Three planets of 42 teeth roll inside this fixed internal gear, in the drive of a powered hip. They have module 0.5, a 20° pressure angle and a profile shift of -0.3, are 6 mm wide, and circle 13.5 mm off the axis; the sun has 12 teeth. Heights count from the face where the planets enter. The gear sits in a 56 mm aluminium bore that runs from -4.5 mm to a shoulder at 6 mm, open inside 25 mm radius. Four 1.5 mm pins stick into this bore at 4 mm height, to 26.8 mm from the axis, at 45°, 135°, 225° and 300°. At -4.5 mm a fixed floor closes the bore's end once the drive is assembled. Up to 20 N m must pass from the teeth to the pins, and the gear must stay on them even if an adhesive lets go after many heat cycles. Grease-lubricated; 20 a year.

With a sun of 12 and planets of 42 teeth, the ring needs 12 + 2 x 42 = 96. It is turned from quenched and tempered 42CrMo4, notched and then broached. The bore is open at both ends for the broach. The same open form could be wire-cut if a broach does not pay at 20 a year.

Outside, the ring is 0.02 mm a side smaller than its bore, for a bonded slip fit. Four notches, 1.59 mm wide, slide over the pins, whose uneven spacing allows only one position. At 20 N m each pin carries 20 / (4 x 0.028) = 180 N, so the bond is not needed for torque. Under each notch 1.5 mm of steel remains to the tooth roots.

A thin skirt runs 4.3 mm beyond the teeth and ends 0.2 mm short of the floor. If the bond fails, the gear can shift only that far and stays on its pins. The skirt is 53 mm inside, wide enough to pass over the planets. Chamfers of 0.4 mm on the entry side help the teeth to mesh.

CAD program (FreeCAD, mm):

```python
"""Ring gear. The toothed face where the planets enter, height 0 in the brief, lies at z = 7 here; z runs toward the bore's shoulder."""

import FreeCAD as App
import Part
from FreeCAD import Vector
from math import acos, cos, degrees, hypot, pi, radians, sin, tan

FLOOR = 2.5
MODULE = 0.5
RING_TEETH = 96
SHIFT = 0.3
BACKLASH = 0.03
GEAR_Z, GEAR_W, RING_R, RING_TIP_R, BOND, TOOTH_LEAD = 7, 6, 28, 23.45, 0.02, 0.4       # BOND: a side, in the bonded seats
RING_SKIRT_R, RING_FOOT = 26.5, FLOOR + 0.2     # the ring gear's skirt ends just over the housing's floor, which shuts it in on its keys
KEY_L = 4
KEY_FROM = 26.8
KEY_Z = 11
KEY_ANGLES = (45, 135, 225, 300)
NOTCH_W, NOTCH_Z = 1.59, KEY_Z - 1
RING = [(RING_TIP_R - 0.2, GEAR_Z, TOOTH_LEAD + 0.2), (RING_SKIRT_R, GEAR_Z, 0.3), (RING_SKIRT_R, RING_FOOT, 0.3), (RING_R - BOND, RING_FOOT, 0.3),
        (RING_R - BOND, GEAR_Z + GEAR_W, 0.5), (RING_TIP_R - 0.2, GEAR_Z + GEAR_W)]


def chamfered(section):
    """The section's points with its chamfers drawn."""
    points = []
    for before, corner, after in zip([section[-1], *section], section, [*section[1:], section[0]]):
        if len(corner) == 2:
            points.append(corner)
            continue
        for other in (before, after):
            share = corner[2] / hypot(other[0] - corner[0], other[1] - corner[1])
            points.append(tuple(c + (o - c) * share for c, o in zip(corner[:2], other)))
    return points


def turned(section):
    points = [Vector(r, 0, z) for r, z in chamfered(section)]
    face = Part.Face(Part.makePolygon([*points, points[0]]))
    return face.revolve(Vector(0, 0, 0), Vector(0, 0, 1), 360)


def tooth_flank(teeth, shift, thinner, low, high):
    """Radius and half angle at the foot, middle and top of an involute flank of 20 degrees."""
    pressure = radians(20)
    base = MODULE * teeth / 2 * cos(pressure)
    half = (pi / 2 + 2 * shift * tan(pressure) - thinner / MODULE) / teeth + tan(pressure) - pressure
    return [(r, degrees(half - tan(acos(base / r)) + acos(base / r))) for r in (low, (low + high) / 2, high)]


def gear_outline(teeth, shift, thinner, low, high):
    flank = tooth_flank(teeth, shift, thinner, low, high)
    edges, pitch = [], 360 / teeth

    def at(r, angle):
        return Vector(r * cos(radians(angle)), r * sin(radians(angle)), 0)

    for k in range(teeth):
        middle = k * pitch
        rise = [at(r, middle - h) for r, h in flank]
        fall = [at(r, middle + h) for r, h in flank[::-1]]
        edges.append(Part.Arc(*rise).toShape())
        edges.append(Part.LineSegment(rise[-1], fall[0]).toShape())
        edges.append(Part.Arc(*fall).toShape())
        edges.append(Part.LineSegment(fall[-1], at(low, middle + pitch - flank[0][1])).toShape())
    return Part.Face(Part.Wire(edges))


RING_SPACES = (RING_TEETH, -SHIFT, -BACKLASH, RING_TIP_R, MODULE * (RING_TEETH / 2 + 1.25 - SHIFT))

ring = turned(RING)
spaces = gear_outline(*RING_SPACES).extrude(Vector(0, 0, GEAR_W))
ring = ring.cut(spaces.translated(Vector(0, 0, GEAR_Z)))

# a notch is round at its inner end and open at the rim
side = NOTCH_W / 2
inner_end = Part.Arc(Vector(KEY_FROM, side, NOTCH_Z), Vector(KEY_FROM - side, 0, NOTCH_Z), Vector(KEY_FROM, -side, NOTCH_Z)).toShape()
sides = Part.makePolygon([Vector(KEY_FROM, -side, NOTCH_Z), Vector(KEY_FROM + KEY_L, -side, NOTCH_Z),
                          Vector(KEY_FROM + KEY_L, side, NOTCH_Z), Vector(KEY_FROM, side, NOTCH_Z)])
notch = Part.Face(Part.Wire([inner_end, *sides.Edges])).extrude(Vector(0, 0, GEAR_W))
for a in KEY_ANGLES:
    ring = ring.cut(notch.rotated(Vector(0, 0, 0), Vector(0, 0, 1), a))

result = ring.removeSplitter()
Part.show(result)
```
